The gear housing of a robot's tilting jack swings about 9° on two 20 mm pins between cheeks whose inner faces stand at y = 52.5 and -174.5 mm. The datum is where the pins' axis crosses the ball screw's, z along the screw. The screw's nut turns in two taper roller bearings, 68 mm outside and 19 wide, from z = -2 to 17 and from -35 to -16, and takes up to 10.6 kN either way. Three gears, module 2 and 22 wide from z = 21, have 42 teeth on the screw, 29 at (21, -68) on a fixed 12 mm pin, and 20 at (35, -115). A lid at z = 66 carries the motor; a tail tube's flange, with a 68 mm spigot and four M6 screws on an 82 mm circle, closes the underside at z = -62. The column's bracket is an upright wall, 126 from the datum toward +x, with screw heads 10 high on it; the screw leans 8° to 17° from upright toward this wall. The gears run in grease. Forty a year.

Thrust passes from the nut's bearings to the two pins, so both belong in one stiff body. I mill it from a block of aluminium 6061: at forty a year the bores and faces need the machine anyway, and no pattern has to be paid for.

- **Bearings.** A web 14 thick stands between the two cups, and each thrusts on its own side.
- **Pins.** Needle bearings, 26 outside and 12 long, are set in the side faces. The nearer one takes 168 / 214 of the load, 8.3 kN, or 35 MPa over 20 × 12.
- **Gears.** Their room follows the train and clears the largest gear by 2, so grease stays near the teeth. The idler's pin stands in a bore 11.5 deep in the floor.
- **Weight.** A pocket 56 deep from below empties the block under the small gears and leaves a floor of 23.

Seven M5 threads hold the lid. A nipple's thread in the side leads grease to the gears.

CAD program (FreeCAD, mm):

```python
"""Jack case."""

import FreeCAD as App
import Part
from FreeCAD import Vector
from math import acos, atan2, cos, degrees, dist, radians, sin, tan

PITCH = {2.5: 0.45, 3: 0.5, 4: 0.7, 5: 0.8, 6: 1, 8: 1.25, 10: 1.5, 12: 1.75, 16: 2}
CLEARANCE = {2.5: 2.9, 3: 3.4, 4: 4.5, 5: 5.5, 6: 6.6, 8: 9, 10: 11, 12: 13.5, 16: 17.5}


def polar(r, angle):
    return r * cos(radians(angle)), r * sin(radians(angle))


def circle_of(pcd, count, start=0):
    return [polar(pcd / 2, start + 360 * k / count) for k in range(count)]


def moved(points, by):
    return [(x + by[0], y + by[1]) for x, y in points]


def up(z, points=((0, 0),)):
    """Places on a face that looks up."""
    return [App.Placement(Vector(x, y, z), App.Rotation()) for x, y in points]


def down(z, points=((0, 0),)):
    """Places on a face that looks down."""
    return [App.Placement(Vector(x, y, z), App.Rotation(Vector(1, 0, 0), 180)) for x, y in points]


def half_section(*steps):
    """Half the section of a round piece about z, from corners (diameter, z)."""
    points = [Vector(d / 2, 0, z) for d, z in steps]
    return Part.Face(Part.makePolygon(points + points[:1]))


def closed(bends, z):
    """A face at height z inside a chain of bends, each an arc through three points, joined by lines."""
    edges = []
    for bend, following in zip(bends, bends[1:] + bends[:1]):
        edges.append(Part.Arc(*bend).toShape())
        edges.append(Part.makeLine(bend[-1], following[0]))
    return Part.Face(Part.Wire(edges)).translated(Vector(0, 0, z))


def outline(points, z=0):
    """A polygon from corners (x, y, radius)."""
    flat, bends = [Vector(x, y, 0) for x, y, r in points], []
    for k, (corner, (x, y, r)) in enumerate(zip(flat, points)):
        a = (flat[k - 1] - corner).normalize()
        b = (flat[(k + 1) % len(flat)] - corner).normalize()
        half = acos(max(a.dot(b), -1)) / 2
        middle = (a + b).normalize()
        bends.append([corner + a * (r / tan(half)), corner + middle * (r / sin(half) - r), corner + b * (r / tan(half))])
    return closed(bends, z)


def band(circles, z=0):
    """The outline of a band drawn anticlockwise round circles (x, y, radius)."""
    sides = [degrees(atan2(b[1] - a[1], b[0] - a[0]) - acos((a[2] - b[2]) / dist(a[:2], b[:2]))) for a, b in zip(circles, circles[1:] + circles[:1])]
    sweeps = [(sides[k - 1], (sides[k] - sides[k - 1]) % 360) for k in range(len(circles))]
    return closed([[Vector(x, y, 0) + Vector(*polar(r, start + sweep * t), 0) for t in (0, 0.5, 1)] for (x, y, r), (start, sweep) in zip(circles, sweeps)], z)


def holes(places, *steps):
    """Tools for holes from their steps (diameter, depth); each starts just clear of the face."""
    section = half_section((0, 0.2), (steps[0][0], 0.2), *((d, -depth) for d, depth in steps), (0, -steps[-1][1]))
    tool = section.revolve(Vector(0, 0, 0), Vector(0, 0, 1), 360)
    return [tool.transformed(place.toMatrix()) for place in places]


def drill(places, d, depth):
    return holes(places, (d, depth))


def bore(places, d, depth, lead=0.5):
    """A seat with a lead-in."""
    return holes(places, (d + 2 * lead + 0.2, -0.1), (d, lead), (d, depth))


def tap(places, m, depth):
    """A blind thread, with its core drilled three pitches deeper."""
    return holes(places, (m, depth), (m - PITCH[m], depth), (m - PITCH[m], depth + 3 * PITCH[m]))


def clear(places, m, depth):
    return drill(places, CLEARANCE[m], depth)


NIPPLE_THREAD = 5.5


def grease_way(places, depth):
    """A nipple's thread, and the way on from it."""
    return holes(places, (6, NIPPLE_THREAD + 2), (5, NIPPLE_THREAD + 2), (5, depth))


NEEDLE = (20, 26, 12)  # HK2012
JACK_MODULE = 2
MOTOR_TEETH = 20
IDLER_TEETH = 29
NUT_TEETH = 42
TRAIN_ANGLE = -73
IDLER_AT = polar(JACK_MODULE * (NUT_TEETH + IDLER_TEETH) / 2, TRAIN_ANGLE)
TILT_MOTOR_AT = polar(JACK_MODULE * (NUT_TEETH + 2 * IDLER_TEETH + MOTOR_TEETH) / 2, TRAIN_ANGLE)
TILT_MOTOR = dict(flange=116, thick=10, across=108, flat=54, length=152, spigot=70, pcd=130, m=8, shaft=19, angled=True)
TILT_MOTOR_SCREWS = moved(circle_of(TILT_MOTOR["pcd"], 4, 45), TILT_MOTOR_AT)
JACK_BOTTOM, JACK_TOP, LID_T, JACK_NEAR, JACK_FAR = -62, 66, 10, -174, 52
JACK_CORNERS = [(-52, JACK_FAR, 16), (52, JACK_FAR, 16), (92, -62, 30), (92, JACK_NEAR, 8), (-18, JACK_NEAR, 4), (-18, -110, 30), (-52, -30, 30)]
LID_SCREWS = [(-40, 40), (40, 40), (62, -25), (-32, -52), (82, -115), (35, -163), (-8, -118)]
GEAR_FLOOR, GEAR_Z, GEAR_W = 17, 21, 22
IDLER_PIN_L = 70  # shut in by the motor's flange
IDLER_PIN_SINK = IDLER_PIN_L - (JACK_TOP + LID_T - GEAR_FLOOR) + 0.5
TAPER = (40, 68, 19)
TAPER_Z = (GEAR_FLOOR - TAPER[2], -35)
CASE_NIPPLE = [App.Placement(Vector(JACK_CORNERS[0][0], 20, GEAR_Z + GEAR_W / 2), App.Rotation(Vector(0, 1, 0), -90))]  # greases gears and bearings
TAIL_SCREWS = circle_of(82, 4, 45)
TRUNNION_SEATS = [
    App.Placement(Vector(0, JACK_FAR, 0), App.Rotation(Vector(1, 0, 0), -90)),
    App.Placement(Vector(0, JACK_NEAR, 0), App.Rotation(Vector(1, 0, 0), 90)),
]


def make_jack_case():
    case = outline(JACK_CORNERS, JACK_BOTTOM).extrude(Vector(0, 0, JACK_TOP - JACK_BOTTOM))
    case = case.cut(band([(0, 0, 46), (*TILT_MOTOR_AT, 26)], GEAR_FLOOR).extrude(Vector(0, 0, JACK_TOP)))
    case = case.cut(outline([(2, -64, 12), (68, -50, 12), (80, -90, 12), (80, -154, 12), (2, -154, 12)], JACK_BOTTOM).extrude(Vector(0, 0, 56)))
    for tools in (
        drill(up(GEAR_FLOOR), 60, JACK_TOP - JACK_BOTTOM),
        bore(up(GEAR_FLOOR), TAPER[1], TAPER[2]),
        bore(down(JACK_BOTTOM), TAPER[1], TAPER_Z[1] + TAPER[2] - JACK_BOTTOM),
        bore(up(GEAR_FLOOR, [IDLER_AT]), 12, IDLER_PIN_SINK),
        bore(TRUNNION_SEATS, *NEEDLE[1:]),
        tap(up(JACK_TOP, LID_SCREWS), 5, 12),
        clear(up(JACK_TOP, TILT_MOTOR_SCREWS), 8, 3),  # room for the screws' tips
        tap(down(JACK_BOTTOM, TAIL_SCREWS), 6, 14),
        grease_way(CASE_NIPPLE, 14),
    ):
        for tool in tools:
            case = case.cut(tool)
    return case.removeSplitter()


result = make_jack_case()
Part.show(result)
```
